Inside the kiosk's freezing cylinder a beater turns at 140 rpm. Its shaft leaves through the rear wall to a worm reducer. Design that shaft.

All positions run along the axis from the shaft's front face.

- At 0: the beater's end plate is welded to the face. A 20 mm centre rod also enters the shaft, and shares the torque.
- 0 to 8.4: a rubber face seal that grips a 25 mm shaft.
- 8 to 28: a plastic bush, bore 25.3.
- 145 to 183: the reducer's socket, 18 mm square.

Rated torque is 42 N m, with peaks of 63. For washing, the beater is drawn out forwards every day and pushed back blind. The seal is slipped on from the rear end. Neither seal nor bush may be cut. The front end stands in ice cream mix. One per kiosk, 300 kiosks a year.

Seal and bush set the diameter at 25 mm, and the mix sets the material: stainless 304. The shaft is turned from bar to 183 mm, and its square is then milled.

The drive end is the weakest section. A square of 17.8 mm under 63 N m sees 63,000 / (0.208 × 17.8³) = 54 MPa, well under the steel's yield. The 0.2 mm of play lets it slide in the socket, but alone it wouldn't let it find the socket blind. When its end reaches the socket's mouth, it stands 117 mm behind the bush, whose play lets it stray 0.15 + 117 × 0.3 / 20 = 1.9 mm to any side. The flats would forgive only 0.1, and a small cone that just trims the corners wouldn't add to that. So the end has a cone 4.5 mm long, from 22 down to 13 mm at the tip. That catches (18 - 13) / 2 = 2.5 mm to any side, and the beater is then turned by hand until the square slips in.

A full square would measure 25.2 over its corners and scrape the seal. So that end is first turned to 22 mm, which trims them. A 6 mm long cone leads from 22 up to 25, and seal and bush ride up it.

The square is 40 long and starts 2 mm before the socket. In the front face a 20 mm bore, 10 deep, centres the rod for welding.

The model, in OpenSCAD:

```openscad
// Beater shaft. Seal and bush pass the square freely, and ride up a cone.

$fn = 96;

SHAFT_D = 25;
CENTRE_ROD = 20;
ROD_SOCKET = 10;
SPIDER_Y = 486;
SPIDER = 6;
SHAFT_Y = SPIDER_Y + SPIDER;
SQUARE = 18;
SQUARE_LENGTH = 40;
SHAFT_END = 675;
SHAFT_TIP = 13;  // finds the socket from up to 2.5 off centre

eps = 0.01;

// Revolves corners given as (diameter, z) about z.
module turned(points) {
    rotate_extrude()
        polygon([for (p = points) [p[0] / 2, p[1]]]);
}

length = SHAFT_END - SHAFT_Y;
corners = SHAFT_D - 3;
shoulder = length - SQUARE_LENGTH;

difference() {
    turned([
        [0, 0],
        [SHAFT_D - 1, 0],
        [SHAFT_D, 0.5],
        [SHAFT_D, shoulder - 6],
        [corners, shoulder],
        [corners, length - (corners - SHAFT_TIP) / 2],
        [SHAFT_TIP, length],
        [0, length]
    ]);

    translate([0, 0, -eps])
        cylinder(d = CENTRE_ROD, h = ROD_SOCKET + eps);

    translate([0, 0, shoulder])
        linear_extrude(SQUARE_LENGTH + eps)
            difference() {
                circle(SHAFT_D);
                square(SQUARE - 0.2, center = true);
            }
}
```
